Behind each outlet of a power strip, at 43 mm pitch, an insulating piece holds two continuous live bars, 5.5 x 1.4 with 2.1 holes 16.5 to either side of the outlet's centre. Measured back from the outlet's rear face and out from the row's centreline, the bars' front faces lie at 18.5 and their axes 6.7 out; spring clips, one on each bar and 6.7 along the row to opposite sides of the outlet's centre, wrap them from behind, with bases at 20.4, rivet heads to 21.6 and jaws that spread 4.3 to either side of the bar's axis and must be stopped before they set; an earth bar on the centreline has its back at 1.8, over a 4.5 wide spring at 45 degrees that must flex; two snap loops, 12.8 out, have windows 7 wide from 1.4 to 4.25; and an earthed wall stands at 23.6. Plugs pull each clip forward with up to 27 N and push it back as they enter, the material must pass ball pressure at 125 °C, and 400,000 are needed a year.

Ball pressure at 125 °C rules out ABS, so I mould this in polycarbonate V0. It is a trough 25.4 mm wide with 1.2 walls and a 1.1 floor, open at both ends for the bars. At 42.4 long it leaves 0.6 to the next one for the gate's vestige.

Each bar lies on two bosses, and their 1.9 mm pegs are hot-staked into 3.6 mm heads. A clip's 27 N puts about 19 N on the nearer peg, or 7 MPa. Pads 0.1 mm behind the clips' bases take the push of an entering plug.

A middle rib parts the poles and bears on the earth bar. Short ribs stop the inner jaws, as the walls stop the outer ones. Diagonal notches in the front edge leave the earth spring free.

Barbs 0.75 high snap into the loops. The mould parts at their catch faces and the walls taper both ways from there, so it needs no slides.

The model, in FreeCAD:

```python
"""Carrier; z runs back from the outlet's front face, so the outlet's rear face lies at z = 19.1."""

import FreeCAD as App
import Part
from FreeCAD import Vector
from math import cos, radians, sin, tan

SIDE = 44
ALU_WALL = 1.3
BACK = SIDE - ALU_WALL
DRAFT, ROOT_R = 0.6, 0.5  # of all mouldings
TURN = 45
WELL_DEEP = 17.5
PINS_APART = 19
EARTH_SLOT = 6
FLOOR_T = 1.6
SEAT = WELL_DEEP + FLOOR_T
PIN_X, PIN_Y = PINS_APART / 2 * cos(radians(TURN)), PINS_APART / 2 * sin(radians(TURN))
PINS = [(PIN_X, -PIN_Y), (-PIN_X, PIN_Y)]  # line, neutral
SPRING_T = 0.8
CONTACT_T = 0.5
ROOT_L = 9
BAR_Z = 37.6
BAR_T = 1.4
PEG_X = 16.5
EARTH_T = 1
EARTH_Z = SEAT + SPRING_T
BAR_BACK = BAR_Z + BAR_T
CONTACT_Z = BAR_BACK + CONTACT_T
CARRIER_L, CARRIER_W, CARRIER_WALL, CARRIER_FLOOR = 42.4, 25.4, 1.2, 1.1  # the gap to the next one takes the gate's vestige
BARB_W, BARB_H, BARB_L, BARB_Z = 6.6, 0.75, 2.5, 23.1
RIB_T, JAW_ROOM, JAW_STOP_Z, PAD_GAP = 1.5, 4.55, 26, 0.1
PEG_D, PEG_L, PEG_HEAD, PEG_HEAD_T = 1.9, 4.4, 3.6, 0.8
FOOT_Z = BACK - 0.4
FLOOR_Z = FOOT_Z - CARRIER_FLOOR


def drafted_block(length, width, z, end_z, x=0, y=0):
    """A block centred on x, y that narrows by the draft from z to end_z."""
    height = abs(end_z - z)
    inset = height * tan(radians(DRAFT))
    block = Part.makeWedge(
        -length / 2, 0, -width / 2, -width / 2 + inset, -length / 2 + inset,
        length / 2, height, width / 2, width / 2 - inset, length / 2 - inset,
    )
    angle = 90 if end_z > z else -90
    block.Placement = App.Placement(Vector(x, y, z), App.Rotation(Vector(1, 0, 0), angle))
    return block


def carrier_block():
    upper = drafted_block(CARRIER_L, CARRIER_W, BARB_Z, FOOT_Z)
    lower = drafted_block(CARRIER_L, CARRIER_W, BARB_Z, SEAT)
    return upper.fuse(lower)


staked = True

inside = CARRIER_W - 2 * CARRIER_WALL
carrier = carrier_block().cut(drafted_block(2 * CARRIER_L, inside, SEAT, FLOOR_Z))

# room for the earth spring to flex
slot = Part.makeBox(EARTH_SLOT, SIDE, SPRING_T + EARTH_T, Vector(-EARTH_SLOT / 2, -SIDE / 2, SEAT))
slot.rotate(Vector(0, 0, 0), Vector(0, 0, 1), -TURN)
carrier = carrier.cut(slot)

# parts the poles, and bears on the earth bar
carrier = carrier.fuse(
    drafted_block(CARRIER_L - 1, RIB_T, FLOOR_Z, EARTH_Z + EARTH_T)
).removeSplitter()
floor_edges = [
    e
    for e in carrier.Edges
    if abs(e.CenterOfMass.z - FLOOR_Z) < 0.1 and abs(e.tangentAt(e.FirstParameter).x) > 0.9999
]
carrier = carrier.makeFillet(ROOT_R, floor_edges)

# ribs stop the inner jaws short of a set, as the walls do the outer ones
jaw_rib = PIN_Y - JAW_ROOM
for x, y in [(-PIN_X, jaw_rib / 2), (PIN_X, -jaw_rib / 2)]:
    carrier = carrier.fuse(drafted_block(RIB_T, jaw_rib, FLOOR_Z, JAW_STOP_Z, x, y))

# pads back the contacts as a plug goes in
for x, y in PINS:
    corner = Vector(x - ROOT_L / 2, y - CARRIER_WALL / 2, CONTACT_Z + PAD_GAP)
    carrier = carrier.fuse(
        Part.makeBox(ROOT_L, CARRIER_WALL, FLOOR_Z - CONTACT_Z - PAD_GAP, corner)
    )

steps = [(FLOOR_Z, PEG_HEAD, FLOOR_Z - BAR_BACK)]  # each bar lies on two bosses, whose pegs are hot-staked over it
steps += [(BAR_BACK, PEG_D, BAR_T), (BAR_Z, PEG_HEAD, PEG_HEAD_T)] if staked else [(BAR_BACK, PEG_D, PEG_L)]
for z, d, height in steps:
    tip_r = d / 2 - height * tan(radians(DRAFT))
    pegs = [
        Part.makeCone(d / 2, tip_r, height, Vector(x, y, z), Vector(0, 0, -1))
        for x in (-PEG_X, PEG_X)
        for y in (-PIN_Y, PIN_Y)
    ]
    carrier = carrier.multiFuse(pegs)

root, tip = CARRIER_W / 2 - 0.1, CARRIER_W / 2 + BARB_H
profile = [(root, BARB_Z), (root, BARB_Z - BARB_L), (tip, BARB_Z - 0.5), (tip, BARB_Z)]
outline = Part.makePolygon([Vector(-BARB_W / 2, y, z) for y, z in profile + profile[:1]])
barb = Part.Face(outline).extrude(Vector(BARB_W, 0, 0))
carrier = carrier.multiFuse([barb, barb.mirror(Vector(0, 0, 0), Vector(0, 1, 0))])

result = carrier.removeSplitter()
Part.show(result)
```
